Users bolt their grippers to this piece, the last of an 80 kg robot. It turns with the tool reducer's carrier. Datum: the carrier's face, z = 0.

- Tool side: face at z = 29 mm, to ISO 9409-1-100-6-M8: 125 outside, recess 63, six M8 on a 100 circle, one 8 mm pin hole
- Carrier: 94 mm pilot, which ends at z = 0; M6 threads on a 78 circle in twelve places, one of them taken by a 6 mm dowel whose radius varies by ±0.06
- Fixed reducer case ends at z = −6
- The carrier's 25 mm centre bore holds grease; new grease is fed in from the tool side
- Zero of the axis: a gauge with two 4 mm pins joins a hole in the wrist body, at z = −46, to one in this piece's rim, at z = 17 and opposite the 8 mm pin hole
- Peak loads: 520 N m about the axis, 1000 N m across it
- Tools are changed often, in coolant mist
- 300 a year

Threads that see many tool changes, and a thin wall between recess and screw heads, call for steel: 42CrMo4, turned on both sides, then drilled and slotted, and blackened.

The tool side follows the standard, with the recess 6 deep. Eleven M6 clamp the flange to the carrier through counterbores 14 deep, so no head stands above the tool face. At 13 kN each they hold 11 × 13 × 0.15 × 0.039 = 0.84 kN m, against 520 N m. The tilt of 1000 N m adds about 4 × 1000 / (11 × 0.078) = 4.7 kN to the worst screw.

A short skirt bored 94 centres the flange on the carrier and ends 3 mm short of the fixed case. The dowel sits in a radial slot 6.04 wide, so it sets the angle and nothing else. An O-ring recess surrounds the grease bore. The grease thread is in the middle of the tool recess, where a plug stays below the tool.

The part in OpenSCAD (millimetres):

```openscad
// Tool flange.

$fn = 96;

FLANGE_X = 185;  // wrist centre to tool face
LEAD = 0.6;  // lead-in chamfer of seats
FIT = 0.04;  // clearance of a pilot, taken off the shaft
DOWEL_FLOAT = 2;  // how far a carrier's dowel may lie in or out along its slot
DRILL_POINT = tan(20);
JIG_POINT = tan(31);
EPS = 2;  // how far cutters reach past the faces that they open

MOTOR_CORD = 2;

// cycloidal reducer size 25, 51 to 1, 245 N m
GEAR_OUT = 28;
GEAR_CARRIER = 94;
GEAR_OUT_PCD = 78;
GEAR_OUT_COUNT = 12;
GEAR_DOWEL = 6;

CARRIER_SEAT = 60;

// grease ports M10 x 1, which also take a nipple, and the way behind them
PLUG_M = 10;
PLUG_PITCH = 1;
PLUG_LENGTH = 8;
FILL_WAY = 6;

NOSE_END = 128;

// ISO 9409-1-100-6-M8: 125 h8, recess 63 H7, dowel 8 H7
TOOL_T = FLANGE_X - NOSE_END - GEAR_OUT;
TOOL_D = 125;
TOOL_RECESS = [63, 6];  // diameter, depth
TOOL_PCD = 100;
TOOL_PILOT = 3;
TOOL_TURN = 45;
TOOL_STEP = [106, 5];  // diameter, end
TOOL_BOLT_D = 6.6;
TOOL_BOLT_HEAD = [11, 14];  // diameter, depth
TOOL_M = 8;
TOOL_PITCH = 1.25;
TOOL_TAP_DRILL = 6.8;
TOOL_RING = [CARRIER_SEAT + 2.8 * MOTOR_CORD, 0.75 * MOTOR_CORD];  // squeezes the O-ring by a quarter
FILL_Z = TOOL_T - TOOL_RECESS[1];  // the flange reducer's inlet, sunk in the recess

// Cutters of holes: the face lies at z = 0 and the hole goes down.

module through_hole(d, depth) {
    translate([0, 0, -depth - EPS])
        cylinder(d = d, h = depth + 2 * EPS);
}

module tapped_hole(d, depth, pitch, tap_drill) {
    core = tap_drill / 2;
    bottom = -depth - 3 * pitch;
    rotate_extrude()
        polygon([
            [0, EPS], [d / 2, EPS], [d / 2, -depth], [core, -depth],
            [core, bottom], [0, bottom - core * DRILL_POINT]
        ]);
}

module reamed_hole(d, depth) {
    core = d / 2 - 0.1;
    rotate_extrude()
        polygon([
            [0, EPS], [d / 2, EPS], [d / 2, -depth], [core, -depth],
            [core, -depth - 1], [0, -depth - 1 - core * DRILL_POINT]
        ]);
}

// A gauge with two pins drops into it at the axis's zero.
module gauge_hole(d = 4, depth = 7) {
    rotate_extrude()
        polygon([
            [0, EPS], [d / 2, EPS], [d / 2, -depth],
            [0, -depth - d / 2 * JIG_POINT]
        ]);
}

module bolt_hole() {
    through_hole(TOOL_BOLT_D, TOOL_T);
    translate([0, 0, -TOOL_BOLT_HEAD[1]])
        cylinder(d = TOOL_BOLT_HEAD[0], h = TOOL_BOLT_HEAD[1] + EPS);
}

// It points at the axis: the carrier's pilot alone centres the joint, and the slot's flanks clock it.
module dowel_slot() {
    translate([-GEAR_OUT_PCD / 2, 0, -EPS])
        linear_extrude(GEAR_DOWEL + 2 + EPS)
            hull()
                for (x = [-DOWEL_FLOAT, DOWEL_FLOAT])
                    translate([x, 0])
                        circle(d = GEAR_DOWEL + FIT);
}

module body() {
    rotate_extrude($fn = 192)
        polygon([
            // outside
            [TOOL_STEP[0] / 2 - 1, -TOOL_PILOT],
            [TOOL_STEP[0] / 2, 1 - TOOL_PILOT],
            [TOOL_STEP[0] / 2, TOOL_STEP[1]],
            [TOOL_D / 2 - 0.5, TOOL_STEP[1]],
            [TOOL_D / 2, TOOL_STEP[1] + 0.5],
            [TOOL_D / 2, TOOL_T - 1],
            [TOOL_D / 2 - 1, TOOL_T],
            // front
            [TOOL_RECESS[0] / 2 + LEAD, TOOL_T],
            [TOOL_RECESS[0] / 2, TOOL_T - LEAD],
            [TOOL_RECESS[0] / 2, FILL_Z],
            [0, FILL_Z],
            // back
            [0, TOOL_RING[1]],
            [TOOL_RING[0] / 2, TOOL_RING[1]],
            [TOOL_RING[0] / 2, 0],
            [GEAR_CARRIER / 2, 0],
            [GEAR_CARRIER / 2, LEAD - TOOL_PILOT],
            [GEAR_CARRIER / 2 + LEAD, -TOOL_PILOT]
        ]);
}

difference() {
    body();

    dowel_slot();

    translate([0, 0, TOOL_T]) {
        // A dowel takes the place at -x.
        for (k = [0 : GEAR_OUT_COUNT - 1])
            if (k != GEAR_OUT_COUNT / 2)
                rotate(360 * k / GEAR_OUT_COUNT)
                    translate([GEAR_OUT_PCD / 2, 0, 0])
                        bolt_hole();

        for (k = [0 : 5])
            rotate(15 + 60 * k)
                translate([TOOL_PCD / 2, 0, 0])
                    tapped_hole(TOOL_M, 14, TOOL_PITCH, TOOL_TAP_DRILL);

        rotate(90 - TOOL_TURN)
            translate([TOOL_PCD / 2, 0, 0])
                reamed_hole(8, 10);
    }

    translate([0, 0, TOOL_T - 12])
        rotate([0, 90, -90 - TOOL_TURN])
            translate([0, 0, TOOL_D / 2])
                gauge_hole();

    // A grease plug's thread and the way behind it.
    translate([0, 0, FILL_Z]) {
        tapped_hole(PLUG_M, PLUG_LENGTH + 4, PLUG_PITCH, PLUG_M - PLUG_PITCH);
        through_hole(FILL_WAY, FILL_Z);
    }
}
```
